At each end of a welded router bed, a tie joins the left and right legs near the floor. The legs are 200 mm square steel tubes with 5 mm walls, and their inner faces stand 990 mm apart. Ties along the bed's sides meet the same legs. They are 80 mm square tube with 5 mm walls, with their middle 163 mm above the floor, and this one should line up with them. It takes up to 1.27 kN along its length when the machine's head brakes, and on hire somebody will stand on it, so allow 1 kN downward at mid-span. The bed is painted after welding and lives in wood dust. We need 600 a year.

The loads are small, so the neighbours decide the section. I take the same 80 x 80 x 5 tube in S235 as the side ties: one stock to buy, and top and bottom faces that line up at the legs. A person at mid-span gives 1000 x 990/4 = 248 N m, which is 7 MPa in this tube, and the braking force adds about 1 MPa.

The piece is sawn square to 990 mm and butts on the flat leg walls, so it needs no end plates or coping.

Welding closes both ends. A 6.6 mm hole at mid-length lets the hot air out while the last seam is made. It is drilled through the lower wall only, so that dust doesn't settle into it.

CAD program (FreeCAD, mm):

```python
"""Cross tie."""

import FreeCAD as App
import Part
from FreeCAD import Vector

BED_HALF = 695
LEG_TUBE = (200, 200, 5, 8)
TIE_TUBE = (80, 80, 5, 8)
LEG_W = LEG_TUBE[0]
VENT_D = 6.6


def rounded_bar(w, h, r, length):
    """A solid bar along x, centred on the origin, with its long edges rounded."""
    bar = Part.makeBox(length, w, h, Vector(-length / 2, -w / 2, -h / 2))
    long_edges = [e for e in bar.Edges if e.BoundBox.XLength > length / 2]
    return bar.makeFillet(r, long_edges)


def tube(section, length):
    """A hollow section along x, centred on the origin."""
    w, h, wall, r = section
    outer = rounded_bar(w, h, r, length)
    inner = rounded_bar(w - 2 * wall, h - 2 * wall, r - wall, length + 2)
    return outer.cut(inner)


def make_vented_tube(section, length):
    h, wall = section[1], section[2]
    vent = Part.makeCylinder(VENT_D / 2, wall + 2, Vector(0, 0, -h / 2 - 1))
    return tube(section, length).cut(vent)


result = make_vented_tube(TIE_TUBE, 2 * (BED_HALF - LEG_W))
Part.show(result)
```
